Two of these, back to back, form the piston of a 50 mm air cylinder; we need 1,000 a year. Datum: bore axis, x outward from the carriage's middle, z to the barrel's slot. A yoke tube, 47 mm outside and bored 36 mm, ends at x 40; a 6 mm pin crosses it at x 24, square to x and z. The half carries a 50×47×10 mm guide ring and, outboard of it, a 50×40×7 mm lip seal. Its end face meets the stop at x 121. From there a 20 mm cushion spigot must reach 40 mm further. Inboard of the ring, a sealing band 19.7 mm wide dips to z 14.5 at its middle. A plastic shoe under it, 12 mm wide, from x 41 to 95.8, stands on a floor at z 11 with 3 mm pegs at x 53 and 83. Air thrust reaches 1,571 N, and the ring takes 324 N sideways.

Nearly every surface is round about one axis, so the half is turned from 6061-T6, spigot included. The spigot is then true to the seal and ring. Only the band's trough is milled.

The tenon is 35.95 mm, which leaves 0.05 mm for retaining compound in the tube. A 44 mm collar bears on the tube's end and takes the thrust, at about 1,571 N / 362 mm² = 4.3 MPa. The pin therefore only locates and secures.

The trough is 22 mm wide, clear of the band's lips, and stops at x 96, just short of the ring. Below it the body narrows to 28 mm. Thrust puts about 5 MPa there, and the ring's side load about 12 MPa more in bending.

That margin allows hollowing from both ends, by 18 and 14 mm drillings. The two points leave 4.4 mm of metal between them, so no air gets through.

The model, in OpenSCAD:

```openscad
// Piston half. Air presses its collar on the yoke's tube. Bonded there, it has no play, so the guide rings take the thrust's moment: 325 N each at 8 bar.

$fn = 96;
eps = 0.01;

BORE = 50;
EDGE = 0.5;
DRILL_POINT = 118;
REAM_UNDER = 0.03;  // by which the cross pin's hole is under size, so that it grips the pin
PLUG_LEAD = 1.5;
PISTON_END = 121;
PISTON_D = 49;
PISTON_NOSE_D = 48;
PISTON_COLLAR_D = 44;
PISTON_WAIST_D = 28;
PISTON_START = 8;
PISTON_WAIST = [45, 92];
TENON_PLAY = 0.05;  // in the yoke's bored tube; retaining compound fills it
PISTON_HOLLOW_D = 18;
PISTON_HOLLOW_END = 112;
// the seal band's way, clear of its lips; z from the bore's axis
TROUGH_W = 22;
TROUGH_Z = 11;
TROUGH_END = 96;
TROUGH_CORNER = 5;
PEG_D = 3;
PEG_L = 3;
PEGS = [53, 83];
// for a 50 x 40 x 7 lip seal
SEAL_GROOVE_D = 40;
SEAL_GROOVE = [110, 117.5];
GUIDE_RING_BORE = 47;
GUIDE_RING = [97.5, 107.5];
PISTON_PIN = 6;
PISTON_PIN_X = 24;
SPIGOT_D = 20;
SPIGOT_L = 40;
SPIGOT_NOSE_D = 17;
SPIGOT_NOSE_L = 4;
SPIGOT_HOLLOW_D = 14;
SPIGOT_HOLLOW_L = 35;
NECK_L = 80;
TUBE_BORE = 36;


// A hole's cutter from the origin along z, with the drill's point or a flat floor, and a countersink of diameter mouth.
module hole(d, depth, point = true, mouth = 0) {
    m = max(d, mouth);
    tip = point ? d / 2 / tan(DRILL_POINT / 2) : 0;
    rotate_extrude()
        polygon([[0, -eps], [m / 2 + eps, -eps], [d / 2, (m - d) / 2], [d / 2, depth], [0, depth + tip]]);
}

// The piston half's outside as [radius, x], from its tenon to the tip of its cushion spigot, without the waist and the grooves.
module piston_outline() {
    tenon = (TUBE_BORE - TENON_PLAY) / 2;
    collar = PISTON_COLLAR_D / 2;
    head = PISTON_D / 2;
    nose = PISTON_NOSE_D / 2;
    spigot = SPIGOT_D / 2;
    tip = PISTON_END + SPIGOT_L;
    polygon([
        [0, PISTON_START],
        [tenon - 1, PISTON_START], [tenon, PISTON_START + 1],
        [tenon, NECK_L / 2], [collar, NECK_L / 2],
        [collar, PISTON_WAIST[1]], [head, PISTON_WAIST[1]],
        [head, SEAL_GROOVE[1] - 1], [nose, SEAL_GROOVE[1] - 1],
        [nose, PISTON_END - PLUG_LEAD], [nose - EDGE, PISTON_END],
        [spigot, PISTON_END], [spigot, tip - SPIGOT_NOSE_L],
        [SPIGOT_NOSE_D / 2, tip],
        [0, tip]
    ]);
}

module groove(d, span) {
    translate([d / 2, span[0]])
        square([BORE / 2, span[1] - span[0]]);
}

module piston() {
    difference() {
        rotate([0, 90, 0])
            rotate_extrude()
                difference() {
                    piston_outline();
                    groove(SEAL_GROOVE_D, SEAL_GROOVE);
                    groove(GUIDE_RING_BORE, GUIDE_RING);
                    groove(PISTON_WAIST_D, PISTON_WAIST);
                }

        translate([0, 0, TROUGH_Z])
            linear_extrude(BORE / 2)
                offset(r = TROUGH_CORNER)
                    square([2 * (TROUGH_END - TROUGH_CORNER), TROUGH_W - 2 * TROUGH_CORNER], center = true);

        translate([PISTON_START, 0, 0])
            rotate([0, 90, 0])
                hole(PISTON_HOLLOW_D, PISTON_HOLLOW_END - PISTON_START);

        translate([PISTON_END + SPIGOT_L, 0, 0])
            rotate([0, -90, 0])
                hole(SPIGOT_HOLLOW_D, SPIGOT_HOLLOW_L);

        translate([PISTON_PIN_X, -TUBE_BORE / 2, 0])
            rotate([-90, 0, 0])
                hole(PISTON_PIN - REAM_UNDER, TUBE_BORE, point = false, mouth = PISTON_PIN + 2 * EDGE);

        for (x = PEGS)
            translate([x, 0, TROUGH_Z])
                rotate([180, 0, 0])
                    hole(PEG_D, PEG_L, mouth = PEG_D + EDGE);
    }
}

piston();
```
